Each year 3,000 live 600 V aluminium buses in damp outdoor cabinets need insulation, at least 2 mm thick away from its ends, that keeps water off the metal at 90 °C. Heights are from the top of the bars: two bars 34.5 mm wide, 15.5 mm deep and 178.5 mm long lie 50 mm apart between centres, bridged at one end under a pad about 82 × 16 mm, centred 25 mm in from the first posts, and each carries four round posts at 48 mm pitch, about 32 mm across, which step back to a lug face 36.5 mm down. The spade on the pad reaches down to 9.8 mm above the top, lugs reach up to 41 mm below it, and between them each post must offer rubber sleeves a round 33 to 42 mm across and 12 mm long, 8 mm clear of its neighbours.

With eight posts and a pad passing through it, a separate cover would need seams. I mould the insulation over the primed bus, so it bonds to the metal and also locks by wrapping the bars.

Plasticised PVC rated 105 °C suits the 90 °C metal. The wall is 3 mm, which leaves 1 mm for scatter in the casting. The outside follows the bus at that distance, so the wall stays even, and the slot between the bars stays open.

The neck stops 7.5 mm above the bars, 2.3 mm short of the spade. The collars stop 39.5 mm below, 1.5 mm short of the lugs, and turn under each post's step as a 3 mm lip. They are 37.4 to 37.9 mm across over about 15 mm of straight length, and 10.1 mm apart at the closest. Their ends are rounded by 2 mm and the neck's by 1.5 mm, so the wall thins only at those edges.

The part in CadQuery (millimetres):

```python
"""Jacket. Z = 0 is at the tips of the posts, 117.5 mm below the top of the bars."""

import cadquery as cq
from math import radians, tan

PARTING_Z = 109
DRAFT = 1
STOCK = 1  # on the contact faces, at their free ends
TIP_R = 1.5
RUNOUT_R = 1  # where the lug flats and the pad's back end
CUT_W, CUT_H = 30, 100  # cuts that run out into the air
POSTS_IN_ROW = 4
POST_PITCH = 48
ROW_Y = 25
POST_D = 28.6  # at the tip
SHOULDER_Z = 81
SHOULDER_FILLET = 2
FLAT_Y = 30  # from the middle to the milled lug faces
FLAT_LENGTH = 76.5  # takes a lug that ends 3/4 in past its hole; behind the collar
BAR_W = 32.8  # at the parting
BAR_Z = 102
BAR_EDGE_R = 1
POST_FILLET = 7
CROWN_W = 34.5
CROWN_Z = 108.5
CROWN_TOP = 117.5
CROWN_R = 8
LIP_R = 0.5
GAP_X = 76  # centre of the round end of the gap, which goes right through
PAD_X = 25
PAD_TOP = 210
PAD_W = 76.2  # at the top
PAD_T = 11
PAD_TAPER = 2
PAD_TOP_R = 2
PAD_EDGE_R = 2.5
PAD_FILLET = 5.5
PAD_FRONT_Z = 132.5
PAD_FRONT_R = 10
PAD_BACK_Z = 124.5  # flat down into the jacket's neck, for spades up to 3.5 in wide
WALL = 3
NECK_Z = 125
NECK_R = 1.5
COLLAR_R = 2
SLOPE = tan(radians(DRAFT))
SIDES = (-1, 1)
POST_XS = [i * POST_PITCH for i in range(POSTS_IN_ROW)]
ROW_LENGTH = POST_XS[-1]
COLLAR_Z = SHOULDER_Z - WALL


def u_outline(width, z):
    """Both bars, each of that width, and the bridge between them, seen from above."""
    r = width / 2
    outer, inner = ROW_Y + r, ROW_Y - r
    return (
        cq.Workplane("XY", origin=(0, 0, z))
        .moveTo(-r, -ROW_Y)
        .lineTo(-r, ROW_Y)
        .tangentArcPoint((0, outer), relative=False)
        .lineTo(ROW_LENGTH, outer)
        .tangentArcPoint((ROW_LENGTH, inner), relative=False)
        .lineTo(GAP_X, inner)
        .tangentArcPoint((GAP_X, -inner), relative=False)
        .lineTo(ROW_LENGTH, -inner)
        .tangentArcPoint((ROW_LENGTH, -outer), relative=False)
        .lineTo(0, -outer)
        .tangentArcPoint((-r, -ROW_Y), relative=False)
        .close()
    )


def crown(skin):
    """The rounded top of both bars and the bridge; its lip is the parting line."""
    return (
        u_outline(CROWN_W + 2 * skin, CROWN_Z - skin)
        .extrude(CROWN_TOP - CROWN_Z + 2 * skin)
        .edges(">Z")
        .fillet(CROWN_R + skin)
        .edges("<Z")
        .fillet(LIP_R + skin)
    )


def bars(skin, bottom):
    """Both bars, the bridge between them, and the round posts down to bottom."""
    tip = POST_D / 2 + skin
    width = BAR_W + 2 * skin
    depth = PARTING_Z - BAR_Z + skin
    outlines = [
        u_outline(width - 2 * depth * SLOPE, PARTING_Z - depth).val(),
        u_outline(width, PARTING_Z).val(),
    ]
    post = cq.Solid.makeCone(tip + bottom * SLOPE, tip + PARTING_Z * SLOPE, PARTING_Z - bottom)
    posts = (
        cq.Workplane("XY", origin=(0, 0, bottom))
        .pushPoints([(x, side * ROW_Y) for x in POST_XS for side in SIDES])
        .eachpoint(lambda loc: post.moved(loc), useLocalCoordinates=True)
    )
    return (
        cq.Workplane(obj=cq.Solid.makeLoft(outlines, True))
        .edges("<Z")
        .fillet(BAR_EDGE_R + skin)
        .union(posts)
        # where the posts meet the bars
        .faces()
        .filter(lambda f: f.BoundingBox().zmin < SHOULDER_Z)
        .edges()
        .filter(lambda e: e.Center().z > BAR_Z - skin - 1)
        .fillet(POST_FILLET - skin)
    )


def pad_width(z):
    return PAD_W + 2 * (PAD_TOP - z) * tan(radians(PAD_TAPER))


def cast_pad_thickness(z):
    return PAD_T + 2 * (STOCK + (PAD_TOP - z) * SLOPE)


def pad(skin, top):
    """The pad as cast, up to top."""
    sections = [
        cq.Sketch()
        .rect(pad_width(z) + 2 * skin, cast_pad_thickness(z) + 2 * skin)
        .vertices()
        .fillet(PAD_EDGE_R + skin)
        .moved(cq.Location(cq.Vector(PAD_X, 0, z)))
        for z in (PARTING_Z, top)
    ]
    return cq.Workplane("XY").placeSketch(*sections).loft(ruled=True)


def bus(skin, bottom, top):
    """Crown, bars, posts and pad from bottom to top: the metal at skin 0, the jacket's outside at skin WALL."""
    # box around the foot of the pad, where it meets the crown
    x = pad_width(PARTING_Z) / 2 + skin + 1
    y = cast_pad_thickness(PARTING_Z) / 2 + skin + 1
    foot = cq.selectors.BoxSelector(
        (PAD_X - x, -y, PARTING_Z), (PAD_X + x, y, CROWN_TOP + skin + 1), boundingbox=True
    )
    return (
        crown(skin)
        .union(pad(skin, top))
        .edges(foot)
        .fillet(PAD_FILLET - skin)
        .union(bars(skin, bottom))
    )


def casting():
    # The outer side of each post ends at the shoulder
    face, outside = FLAT_Y + STOCK, FLAT_Y + CUT_W
    corner = (face + SHOULDER_Z * SLOPE, SHOULDER_Z)
    profile = (
        cq.Sketch()
        .polygon([(face, 0), (outside, 0), (outside, SHOULDER_Z), corner, (face, 0)])
        .vertices(cq.selectors.NearestToPointSelector((*corner, 0)))
        .fillet(SHOULDER_FILLET)
    )
    step = (
        cq.Workplane("YZ", origin=(-CUT_W, 0, 0))
        .placeSketch(profile)
        .extrude(ROW_LENGTH + 2 * CUT_W)
    )
    return (
        bus(0, 0, PAD_TOP)
        .edges("<Z")
        .fillet(TIP_R)
        .edges(">Z")
        .fillet(PAD_TOP_R)
        .cut(step)
        .cut(step.mirror("XZ"))
    )


def milled(y, z, radius):
    """A cut along the whole casting, with its low corner at y, z."""
    return (
        cq.Workplane("XY")
        .box(ROW_LENGTH + 2 * CUT_W, CUT_W, CUT_H, centered=False)
        .edges("|X")
        .fillet(radius)
        .translate((-CUT_W, y, z))
    )


def faced_casting():
    """The casting with its contact faces milled; each runs out in the cutter's radius."""
    flat = milled(FLAT_Y, FLAT_LENGTH + RUNOUT_R - CUT_H, RUNOUT_R)
    return (
        casting()
        .cut(flat)
        .cut(flat.mirror("XZ"))
        .cut(milled(-PAD_T / 2 - CUT_W, PAD_FRONT_Z - PAD_FRONT_R, PAD_FRONT_R))
        .cut(milled(PAD_T / 2, PAD_BACK_Z - RUNOUT_R, RUNOUT_R))
    )


def jacket_outside():
    return (
        bus(WALL, COLLAR_Z, NECK_Z)
        .edges("<Z")
        .fillet(COLLAR_R)
        .edges(">Z")
        .fillet(NECK_R)
    )


result = jacket_outside().cut(faced_casting())
```
